A crane-like runway is made of two box beams that meet end to end over a column. At the meeting point each beam's end is open, and its section could be pushed out of square. A stiffener inside is to prevent that.

- Beam: tube 200 wide, 300 high, 8 mm wall; inside 184 x 284 mm with 8 mm corner radii.
- The stiffener's near face lies 111 mm in from the open end, and it must be put in and fixed from there.
- The rail load of 34 kN acts 125 mm to one side of the beam's middle, a twist of 4.3 kN m.
- The beam is later heated to 600 °C for stress relief.
- Needed: 80 a year.

A plate across the tube holds its four walls square to each other. The twist puts it in shear: 4.3 kN m / (2 x 183 x 283 x 8) = 5.2 MPa, and 5.2 x 183 / 103 = 9.2 MPa across the hole, where 103 mm of the width are left, so S235 is ample, and 8 mm matches the wall that it is welded to.

It is laser-cut, 183 mm wide and 283 mm high for a tube of nominal size. That leaves 1 mm both ways for sliding it in; at the full 184 mm it would have no play in width, and could jam in the beam's mouth. A tube of this size may be 1.6 mm narrower than its nominal 200 mm, which is more than that play. So the tube is measured inside, over its weld seam, before the plate is cut, and the plate is made 1 mm smaller than that both ways; the fillet weld bridges the gap. The 32 mm corner radii keep well clear of the tube's 8 mm inner corners, so the plate meets the flat walls and never rides on a radius. There is an 80 mm hole in the middle. At 111 mm from the open end, a welding torch still reaches the joint.

CAD program (build123d, mm):

```python
"""Diaphragm."""

from build123d import *

CORNER = 12  # radius of free plate corners
VENT = 80
BEAM = (200, 300, 8, 16)
DIAPHRAGM_T = 8


def holes(d, spots, plane=Plane.XY):
    with Locations(plane), Locations(*spots):
        Hole(d / 2)


def rounded(a, b, r=CORNER, x=0, y=0):
    with BuildSketch() as outline:
        with Locations((x, y)):
            RectangleRounded(a, b, r)
    return outline.sketch


with BuildPart() as plate:
    # 1 smaller both ways than the tube's inside, here nominal; it is cut to the tube as measured
    extrude(rounded(BEAM[0] - 2 * BEAM[2] - 1, BEAM[1] - 2 * BEAM[2] - 1, 2 * BEAM[3]), DIAPHRAGM_T)
    holes(VENT, [(0, 0)])

result = plate.part
```
